- Covers the top of a 45 mm gripper body and continues its outline. Heights are from the cap's rim, which rests on a ring.
- Body inside it: 42 mm diameter, top at 15.6 mm. A groove 41 mm in diameter runs round it from 1.5 to 4 mm high.
- Three jaws at 120° slide in radially after the cap is on, in T-slots that are open at the body's top, 6 mm wide there, and meet at its axis. Sole at 7 mm; sole and posts 10 mm wide, the posts rising through the top. When closed, a post spans radii 16.6 to 24.6; it moves 3.9 mm outward.
- At assembly the cap stops each jaw 0.5 mm inside its closed place. The closed noses stand 2.8 mm from the axis and reach 15.4 mm high.
- A 3.1 mm hole in the body's top, at radius 10 and 60° from a jaw, can set the cap's angle. A dowel fills it from 3.3 mm down.
- Hand loads only; no screws; light coolant mist. 3,000 a year.

With no screws and only hand loads, a snap-on PA6 moulding suits 3,000 a year. It is 18 mm high with a 1.2 mm skirt, a 1.5 mm roof and 0.7° of draft.

The notches start 6.5 mm above the rim, 0.5 mm under the jaws, so the skirt stays whole below them. They are 10.4 mm wide and begin at radius 15.2, which clears the posts even when the jaws are pushed home.

Three beads, each 24° wide, reach in to 41 mm diameter and hook 0.5 mm per side under the groove's upper edge. Each sits below a notch, so the mould can reach through the notch to form its square ledge without a slide.

A hollow boss of 4.6 mm under the roof stops the noses at radius 2.3 and is clear of them in work. A small tab enters the body's hole and sets the angle within 1.2°. The notches allow the jaws only 0.5° each way, so the jaws' rounded noses turn the cap the rest as they slide in.

The part in build123d (millimetres):

```python
"""Cap. Origin: middle of the rim. The first notch lies on +X."""

import math
from build123d import *

JAWS = 3
JAW_STEP = 360 / JAWS
SLIP = 0.1  # above and below the roof's underside, where the root edges are looked for
BODY_D = 45
SHOULDER_Z = 42
SNAP_Z, SNAP_W, SNAP_D = 46.5, 2.5, 41  # groove for the cap's beads
JAW_R = 24.6  # outer face, closed
FOOT_L = 21.8
HOME_GAP = 0.5  # a jaw that is pushed home stands so far inside its closed place
RING_H = 3
CAP_Z = SHOULDER_Z + RING_H
CAP_H = 18
CAP_ROUND = 0.5
CAP_WALL, CAP_ROOF, CAP_ROOT = 1.2, 1.5, 0.4  # skirt, roof and inside corner
DRAFT = 0.7  # of the cap's walls and notches
NOTCH_W, NOTCH_R, NOTCH_Z = 10.4, 15.2, 51.5
BEAD_ANGLE, BEAD_LAND, BEAD_RAMP = 24, 0.2, 1
BEAD_Z = SNAP_Z + SNAP_W - 0.1 - CAP_Z  # its square ledge, above the rim
TAB_T, TAB_W, TAB_H = 0.8, 2.7, 3  # clocks the cap in the dowel's hole
HOME_D, HOME_WALL = 2 * (JAW_R - FOOT_L - HOME_GAP), 0.8  # boss that the jaws are pushed home against
DOWEL_R, DOWEL_ANGLE = 10, 60


def polar(radius, angle, z=0):
    return (radius * math.cos(math.radians(angle)), radius * math.sin(math.radians(angle)), z)


def section(points, plane=Plane.XZ):
    """A closed outline; on the usual plane its points are (radius, z)."""
    with BuildSketch(plane) as sketch:
        with BuildLine():
            Polyline(*points, close=True)
        make_face()
    return sketch.sketch


def cap_room():
    """The hollow of the cap, without beads, boss and tab. Origin: middle of the rim."""
    with BuildPart() as room:
        with BuildSketch():
            Circle(BODY_D / 2 - CAP_WALL)
        extrude(amount=CAP_H - CAP_ROOF, taper=DRAFT)
        fillet(room.edges().sort_by(Axis.Z)[-1], CAP_ROOT)
    return room.part


wall, tip = BODY_D / 2 - CAP_WALL, SNAP_D / 2
under_roof = Plane((0, 0, CAP_H - CAP_ROOF), (1, 0, 0), (0, 0, -1))
with BuildPart() as cap:
    with BuildSketch():
        Circle(BODY_D / 2)
    extrude(amount=CAP_H, taper=DRAFT)
    fillet(cap.edges().sort_by(Axis.Z)[-1], CAP_ROUND)
    add(cap_room(), mode=Mode.SUBTRACT)
    # A notch for each jaw
    with BuildSketch(Plane.XY.offset(NOTCH_Z - CAP_Z)):
        with PolarLocations(NOTCH_R, JAWS):
            Rectangle(BODY_D / 2, NOTCH_W, align=(Align.MIN, Align.CENTER))
    extrude(amount=CAP_H, taper=-DRAFT, mode=Mode.SUBTRACT)
    # A snap bead under each notch, through which the mould forms its square ledge
    bead = [(wall, BEAD_Z - BEAD_LAND - BEAD_RAMP), (wall, BEAD_Z), (tip, BEAD_Z), (tip, BEAD_Z - BEAD_LAND)]
    for k in range(JAWS):
        revolve(section(bead, Plane.XZ.rotated((0, 0, k * JAW_STEP - BEAD_ANGLE / 2))), Axis.Z, BEAD_ANGLE)
    # Hollow boss between the jaws' noses, and clocking tab
    with BuildSketch(under_roof):
        Circle(HOME_D / 2)
        with Locations(polar(DOWEL_R, -DOWEL_ANGLE)):
            Rectangle(TAB_T, TAB_W)
    extrude(amount=TAB_H, taper=DRAFT)
    with BuildSketch(under_roof):
        Circle(HOME_D / 2 - HOME_WALL)
    extrude(amount=TAB_H, taper=-DRAFT, mode=Mode.SUBTRACT)
    roots = cap.edges().filter_by_position(Axis.Z, CAP_H - CAP_ROOF - SLIP, CAP_H - CAP_ROOF + SLIP)
    fillet([edge for edge in roots if math.hypot((edge @ 0).X, (edge @ 0).Y) < DOWEL_R + TAB_W], CAP_ROOT)

result = cap.part
```
